Twelve fibre splices and their slack are stored in this tray, and two trays stack in a rack drawer. With the stack's M5 stud as centre and the seat as datum, 2.4 mm pegs stand 73 mm to each side below, and the next tray or a 1.2 mm lid with 3 mm holes there sits on top. The lid's pips, 2.2 mm wide, need a catch in each end wall, 5.5 mm off the centreline and 4.5 below the rim. Two splice holders clip in, each 30 x 22 mm and 6 high, with splices along the edge that faces outward and a free strip for the coil inside it. Fibre may not bend below 30 mm radius and must not spring out while the tray is open. Room for each tray is 175 x 105 x 12 mm. Dry indoor use; 8,000 trays a year.

The fibre sets the plan: two bows of 30.2 mm radius, 66 mm between centres, with the coil running round both. One degree of draft leaves 30.06 at their tops. The holders sit against the long walls, so the splices lie outside the coil. That gives 156 x 92 mm, and 9.5 high.

At 8,000 a year it is injection moulded in ABS, with 1.4 mm floor and walls. Four tabs reach 7 mm out from the bows over the coil, and four fingers on the long walls hold the leads down. Each has a window in the floor beneath, through which the mould's steel forms its underside, as do the holders' catches. Only the round holes in the walls need slides; those in the end walls take the lid's pips.

A 5.5 mm hole fits the stud. Posts near the ends have a hole below and a 2.4 mm peg on top, so each tray keys to the next. Openings at the four corners let fibre in from any side.

CAD program (FreeCAD, mm):

```python
"""Cassette."""

import math

import FreeCAD as App
import Part
from FreeCAD import Vector

SIDES = (-1, 1)
STUD_HOLE = 5.5
CAS_L, CAS_W, CAS_H, CAS_WALL, DRAFT, ROOT_R = 156, 92, 9.5, 1.4, 1, 0.4
CAS_END_W, CAS_BULGE, CAS_END_WALL = 82, (46, 53), 35
CAS_NOTCH_H, CAS_NOTCHES, CAS_WIDE_NOTCH = 3, ((20, 5.5), (59.5, 3.2), (65.5, 3.2)), (72.5, 6)  # x, width
CAS_HOLE, CAS_HOLE_Z, CAS_HOLES_X, CAS_HOLES_Y = 2.4, 5, (5, 15, 30, 40), (-5.5, 5.5)
BOW_R, BOW_X, BOW_ARC, CAS_BOSS = 30.2, 33, 200, 9  # the coil runs round a bow at each end
FINGER_X, FINGER_W, FINGER_L = 35, 6, 13
BOW_TAB_L, BOW_TAB_W, BOW_TAB_ANGLE = 7.5, 4, 45  # tabs that stand out from the bows, over the coil
BOW_TAB_ROOT, SHUT_OFF = 0.5, 3  # their windows begin within the bow's wall, and lean where the mould's halves meet
PEG_X, PEG_D, PEG_HOLE, PEG_POST = 73, 2.4, 3, 5
LID_T = 1.2
HOLDER_L, HOLDER_W, HOLDER_H, HOLDER_BASE, HOLDER_PLAY = 30, 22, 6, 1.2, 0.1
HOLDER_Y = CAS_W / 2 - CAS_WALL - HOLDER_PLAY - HOLDER_W / 2  # against the long wall, so that all slots lie outside the bows
RIB_T = 1.1
CATCH_W, CATCH_T, CATCH_BARB, CATCH_H = 6, 1.1, 0.5, 7.8
ORIGIN, UP = Vector(0, 0, 0), Vector(0, 0, 1)


def rectangle(x, y, length, width):
    """Corners of a rectangle about (x, y), counterclockwise."""
    return [(x + i * length / 2, y + j * width / 2) for i, j in ((-1, -1), (1, -1), (1, 1), (-1, 1))]


def block(x, y, z, length, width, height):
    """A box that stands on z, with its middle at (x, y)."""
    return Part.makeBox(length, width, height, Vector(x - length / 2, y - width / 2, z))


def drafted(points, z, height, taper=DRAFT):
    """A prism on a counterclockwise outline that narrows upward; its inward corners become cones."""
    inset, rise = height * math.tan(math.radians(taper)), Vector(0, 0, height)
    base = [Vector(x, y, z) for x, y in points]
    normals = []
    for p, q in zip(base, base[1:] + base[:1]):
        along = (q - p).normalize()
        normals.append(Vector(-along.y, along.x, 0))

    faces, rim, tops = [Part.Face(Part.makePolygon(base + base[:1]))], [], []
    for i, p in enumerate(base):
        before, after = normals[i - 1], normals[i]
        if before.cross(after).z > 0:
            corner = p + rise + (before + after) * (inset / (1 + before.dot(after)))
            tops.append((corner, corner))
        else:
            start, end = p + rise + before * inset, p + rise + after * inset
            middle = p + rise + (before + after).normalize() * inset
            turn = math.degrees(before.getAngle(after))
            faces.append(Part.LineSegment(p, start).toShape().revolve(p, Vector(0, 0, -1), turn))
            rim.append(Part.Arc(start, middle, end).toShape())
            tops.append((start, end))
    for i, q in enumerate(base):
        p, a, b = base[i - 1], tops[i - 1][1], tops[i][0]
        faces.append(Part.Face(Part.makePolygon([p, q, b, a, p])))
        rim.append(Part.LineSegment(a, b).toShape())
    faces.append(Part.Face(Part.Wire(Part.sortEdges(rim)[0])))
    return Part.Solid(Part.Shell(faces))


def drafted_cone(radius, x, z, height):
    """A round post that narrows upward."""
    return Part.makeCone(radius, radius - height * math.tan(math.radians(DRAFT)), height, Vector(x, 0, z))


def cassette_outline():
    quarter = [(CAS_L / 2, CAS_END_W / 2), (CAS_BULGE[1], CAS_END_W / 2), (CAS_BULGE[0], CAS_W / 2)]
    back = quarter + [(-x, y) for x, y in reversed(quarter)]
    return back + [(-x, -y) for x, y in back]


def bow_tabs():
    """The roots of the bows' four tabs, each with its x outward."""
    return [
        App.Placement(ORIGIN, App.Rotation(UP, turn))
        * App.Placement(Vector(BOW_X, 0, 0), App.Rotation(UP, s * BOW_TAB_ANGLE))
        * App.Placement(Vector(BOW_R - BOW_TAB_ROOT, 0, 0), App.Rotation())
        for turn in (0, 180)
        for s in SIDES
    ]


def bow_tab_blocks(length, width, z, height, taper):
    """Blocks that run outward from the tabs' roots."""
    blocks = []
    for root in bow_tabs():
        tab = drafted(rectangle(length / 2, 0, length, width), z, height, taper)
        tab.Placement = root
        blocks.append(tab)
    return blocks


def cassette_windows():
    """The rooms under the fibre fingers, the bows' tabs and the holders' catches, open through the floor."""
    finger_root, catch = CAS_W / 2 - CAS_WALL, HOLDER_W / 2 + HOLDER_PLAY
    finger_y = finger_root - (FINGER_L + 0.2) / 2
    fingers = [
        drafted(rectangle(s * FINGER_X, t * finger_y, FINGER_W + 1, FINGER_L), 0, CAS_H - CAS_WALL)
        for s in SIDES
        for t in SIDES
    ]
    tabs = bow_tab_blocks(BOW_TAB_L + 1, BOW_TAB_W + 1.5, 0, CAS_H - CAS_WALL, SHUT_OFF)
    barbs = [
        drafted(
            rectangle(0, s * HOLDER_Y + t * (catch - 1), CATCH_W + 1, 2.2),
            0,
            CAS_WALL + HOLDER_H + 2 * HOLDER_PLAY,
        )
        for s in SIDES
        for t in SIDES
    ]
    return fingers + tabs + barbs


def cassette_notches(z):
    """The tie notches in the long walls."""
    notches = []
    for x, w in CAS_NOTCHES:
        y = (CAS_W if x < CAS_BULGE[0] else CAS_END_W) / 2
        for s in SIDES:
            for t in SIDES:
                notches.append(block(s * x, t * (y - CAS_WALL / 2), z, w, CAS_WALL + 2, CAS_NOTCH_H))
    return notches


def holder_catches():
    """Two catches about a holder's middle; the outer one is part of the long wall, and a window leaves each its barb."""
    catches = []
    for s in SIDES:
        y = s * (HOLDER_W + 2 * HOLDER_PLAY + CATCH_T - CATCH_BARB) / 2
        catch = drafted(rectangle(0, y, CATCH_W, CATCH_T + CATCH_BARB + 0.2), 0, CATCH_H)
        edges = [
            e
            for e in catch.Edges
            if e.CenterOfMass.z > CATCH_H - 0.001 and abs(e.CenterOfMass.y) < HOLDER_W / 2
        ]
        catches.append(catch.makeChamfer(0.7, edges))
    return catches


def cassette_bow(z, height):
    """The bow at the +x end, with round ends."""
    inner, inset = BOW_R - CAS_WALL, height * math.tan(math.radians(DRAFT))
    section = Part.Face(
        Part.makePolygon(
            [
                Vector(inner, 0, z),
                Vector(BOW_R, 0, z),
                Vector(BOW_R - inset, 0, z + height),
                Vector(inner + inset, 0, z + height),
                Vector(inner, 0, z),
            ]
        )
    )
    bow = section.rotated(ORIGIN, UP, -BOW_ARC / 2).revolve(ORIGIN, UP, BOW_ARC)
    half_cone = Part.makeCone(CAS_WALL / 2, CAS_WALL / 2 - inset, height, ORIGIN, UP, 180)
    ends = [
        half_cone.rotated(ORIGIN, UP, 90 - 90 * s)
        .translated(Vector(BOW_R - CAS_WALL / 2, 0, z))
        .rotated(ORIGIN, UP, s * BOW_ARC / 2)
        for s in SIDES
    ]
    return bow.multiFuse(ends).removeSplitter().translated(Vector(BOW_X, 0, 0))


windows, catches = cassette_windows(), holder_catches()
rise = CAS_H - CAS_WALL
outline = [Vector(x, y, 0) for x, y in cassette_outline()]
cassette = Part.Face(Part.makePolygon(outline + outline[:1])).extrude(Vector(0, 0, CAS_WALL))

# Walls, with a fibre entry at each corner
outer = cassette_outline()[:6]
bend = CAS_WALL * math.tan(math.atan2((CAS_W - CAS_END_W) / 2, CAS_BULGE[1] - CAS_BULGE[0]) / 2)
inner = [
    (x - math.copysign(bend, x) if abs(x) < CAS_L / 2 else x, y - CAS_WALL)
    for x, y in reversed(outer)
]
long_wall = outer + inner
walls = [drafted([(s * x, s * y) for x, y in long_wall], CAS_WALL, rise) for s in SIDES]
walls += [
    drafted(rectangle(s * (CAS_L - CAS_WALL) / 2, 0, CAS_WALL, CAS_END_WALL), CAS_WALL, rise)
    for s in SIDES
]

# Bows that keep the fibre's radius, centre boss, and peg posts tied to the end walls
bow = cassette_bow(CAS_WALL, rise)
boss = drafted_cone(CAS_BOSS / 2, 0, CAS_WALL, rise)
cassette = cassette.multiFuse([bow, bow.rotated(ORIGIN, UP, 180), boss])
roots = [
    e
    for e in cassette.Edges
    if isinstance(e.Curve, Part.Circle) and abs(e.CenterOfMass.z - CAS_WALL) < 0.001
]
cassette = cassette.makeFillet(ROOT_R, roots)
posts = [drafted_cone(PEG_POST / 2, s * PEG_X, CAS_WALL, rise) for s in SIDES]
# Fingers over the leads to the splices, and tabs that hold the coil down
fingers = [
    drafted(
        rectangle(s * FINGER_X, t * (CAS_W - CAS_WALL - FINGER_L) / 2, FINGER_W, FINGER_L),
        CAS_WALL,
        rise,
    )
    for s in SIDES
    for t in SIDES
]
tabs = bow_tab_blocks(BOW_TAB_L, BOW_TAB_W, CAS_WALL, rise, DRAFT)
ties = [
    drafted(rectangle(s * (CAS_L - 3 * CAS_WALL) / 2, 0, 2 * CAS_WALL, CAS_WALL), CAS_WALL, rise)
    for s in SIDES
]
cassette = cassette.multiFuse(walls).multiFuse(posts + fingers + tabs + ties)
cassette = cassette.cut(Part.makeCone(STUD_HOLE / 2 + 0.15, STUD_HOLE / 2, CAS_H))
for s in SIDES:
    peg = Part.makeCylinder(PEG_D / 2, CAS_H + LID_T, Vector(s * PEG_X, 0, 0))
    peg_hole = Part.makeCone(PEG_HOLE / 2, PEG_HOLE / 2 - 0.15, rise, Vector(s * PEG_X, 0, 0))
    cassette = cassette.fuse(peg).cut(peg_hole)

# Catches and end ribs for two splice holders
for s in SIDES:
    cassette = cassette.multiFuse([c.translated(Vector(0, s * HOLDER_Y, CAS_WALL)) for c in catches])
ribs = [
    block(
        s * (HOLDER_L + RIB_T + 2 * HOLDER_PLAY) / 2,
        t * HOLDER_Y,
        CAS_WALL,
        RIB_T,
        HOLDER_W / 2,
        HOLDER_BASE,
    )
    for s in SIDES
    for t in SIDES
]
cassette = cassette.multiFuse(ribs).removeSplitter().cut(windows)

# Notches and holes in the walls
wide_notches = [
    block(
        CAS_WIDE_NOTCH[0],
        s * CAS_END_W / 2,
        CAS_H - CAS_NOTCH_H,
        CAS_WIDE_NOTCH[1],
        4 * CAS_WALL,
        CAS_NOTCH_H,
    )
    for s in SIDES
]
cassette = cassette.cut(cassette_notches(CAS_H - CAS_NOTCH_H) + wide_notches + cassette_notches(0))
for s in SIDES:
    long_wall_holes = [
        Part.makeCylinder(
            CAS_HOLE / 2,
            3 * CAS_WALL,
            Vector(u * x, s * CAS_W / 2 - 1.5 * CAS_WALL, CAS_HOLE_Z),
            Vector(0, 1, 0),
        )
        for x in CAS_HOLES_X
        for u in SIDES
    ]
    end_wall_holes = [
        Part.makeCylinder(
            CAS_HOLE / 2,
            3 * CAS_WALL,
            Vector(s * CAS_L / 2 - 1.5 * CAS_WALL, y, CAS_HOLE_Z),
            Vector(1, 0, 0),
        )
        for y in CAS_HOLES_Y
    ]
    cassette = cassette.cut(long_wall_holes + end_wall_holes)

result = cassette.removeSplitter()
Part.show(result)
```
